On a slow underwater crawler (0.25 m/s) this arm holds one road wheel's hub below the track frame. Measured from the wheel's axle, it enters the frame 134 mm forward and 112 mm up, between two 3 mm plates whose inner faces are 80 mm apart. The hub is 42 mm in diameter and 86 mm long, centred between the plates; its oil plug faces away from the frame, in line with the arm, and must stay within reach. Belt horns pass 55 mm below the axle. A stone can push the wheel up with 1.35 kN. The arm works in gritty, brackish water, and 160 are needed a year.

At this speed the wheel needs no spring, so the arm is a rigid piece of 80 × 50 × 2 box tube in 316, which welds to the frame and stands brackish water. The 80 mm side fills the gap between the plates.

The stone load bends it where it enters the frame: 1,350 × 134 = 181 N m over 8,675 mm³, about 21 MPa. Thin wall is enough.

Both ends are sawn square. The tube runs 210 mm from the axle towards the frame, which laps the plates by about 35 mm on the centreline for welding. It runs 27 mm the other way, and that end stays open so that a key reaches the oil plug. Its lowest corner is 36.5 mm below the axle, 18 mm clear of the horns.

One 42.2 mm bore through both walls takes the hub and leaves 3.9 mm of wall on either side of it.

CAD program (CadQuery, mm):

```python
"""Wheel arm. The origin is the middle of the wheel's axle and y runs along it; x runs along the arm to the frame, in place 40 degrees above forward."""

import cadquery as cq

frame_half = 43
plate_t = 3
frame_in = frame_half - plate_t
arm_w, arm_over = 50, 27
arm_length = 210
arm_hole = 42.2
tube_t = 2
tube_r = 3


def box_tube(w, h, start, end, wall=tube_t, r=tube_r):
    """Box section along x, w along y and h along z."""
    plane = cq.Workplane("YZ").workplane(offset=start)
    outer = plane.rect(w, h).extrude(end - start).edges("|X").fillet(r)
    inner = (
        plane.rect(w - 2 * wall, h - 2 * wall)
        .extrude(end - start)
        .edges("|X")
        .fillet(r - wall)
    )
    return outer.cut(inner)


arm = box_tube(2 * frame_in, arm_w, -arm_over, arm_length)
arm = arm.cut(cq.Workplane("XZ").circle(arm_hole / 2).extrude(frame_in, both=True))

result = arm
```
